At the rear of a sliding carriage in a breaker's key lock, one pin has to hold a guide roller and anchor two tension springs, in 1,500 locks a year for dry cabinets. Taking the carriage wall's outer face as zero, the wall is 2.5 mm thick with a reamed 6.0 mm hole; outside it come the roller, 4.1 mm long with a 6.0 mm bore, and a spring of 0.7 mm wire on a line 11.7 mm out, which pulls forwards with up to 14 N. Inside, a spring of 1 mm wire pulls forwards with about 38 N on a line 8.75 mm from zero, and a moving bar passes 15 mm from zero; the pin itself must not turn or work loose.

Everything hangs on one thin wall, so the pin is pressed into it: a 6.04 mm seat in the 6.0 mm hole, with a 7 mm collar against the inner face to set the depth. All steps outside the seat are 5.8 mm or less, so the pin enters from inside and the roller slides on from outside.

The roller runs on 4.7 mm of shank, 0.6 mm more than its length, behind a clip in a 4 mm groove. Each spring has a seat 4 mm in diameter and 1.5 mm wide, exactly on its line. The inner head ends 4 mm from the bar. A 3 mm neck with a small knob finishes the outer end.

Both springs pull forwards on opposite sides of the wall, so their tipping moments partly cancel: 38 × 7.5 against 14 × 13 N mm. The clip's groove is the weakest section, with 14 × 7 / 6.3 mm³ = 16 MPa. The pin is turned from 11SMnPb30 and zinc-plated.

The part in CadQuery (millimetres):

```python
"""Guide pin, along z from the end of its inner head outwards; the carriage wall's outer face is at z = 11."""

import cadquery as cq

SHEET = 2.5
END_PLAY = 0.4
BEND_PLAY = 0.6
BREAK = 0.3
PIN = 5.8
PRESS = 6.04
CLIP = (4, 9, 0.7)  # DIN 6799 groove, outside, thickness
GROOVE = (CLIP[0], CLIP[2] + 0.05)
HOOK_SEAT = (4, 1.5)
ROLLER = [(14, 1.2), (10, SHEET + END_PLAY)]
ROLLER_L = sum(length for _, length in ROLLER)
GUIDE_PIN = [(7, 1.5), HOOK_SEAT, (7, 5.5), (PRESS, SHEET), (PIN, ROLLER_L + BEND_PLAY), GROOVE,
             (PIN, 5.5), HOOK_SEAT, (PIN, 1), (3, 4), (4.2, 1.5)]


def reach(steps, count=None):
    """Length of the first steps of a turned piece."""
    return sum(length for _, length in steps[:count])


steps = GUIDE_PIN

half = [(0, 0)]
for i, (d, length) in enumerate(steps):
    half += [(d / 2, reach(steps, i)), (d / 2, reach(steps, i) + length)]
half.append((0, reach(steps)))

pin = (
    cq.Workplane("XZ")
    .polyline(half)
    .close()
    .revolve(360, (0, 0, 0), (0, 1, 0))
    .faces(">Z")
    .edges()
    .chamfer(BREAK)
)

result = pin
```
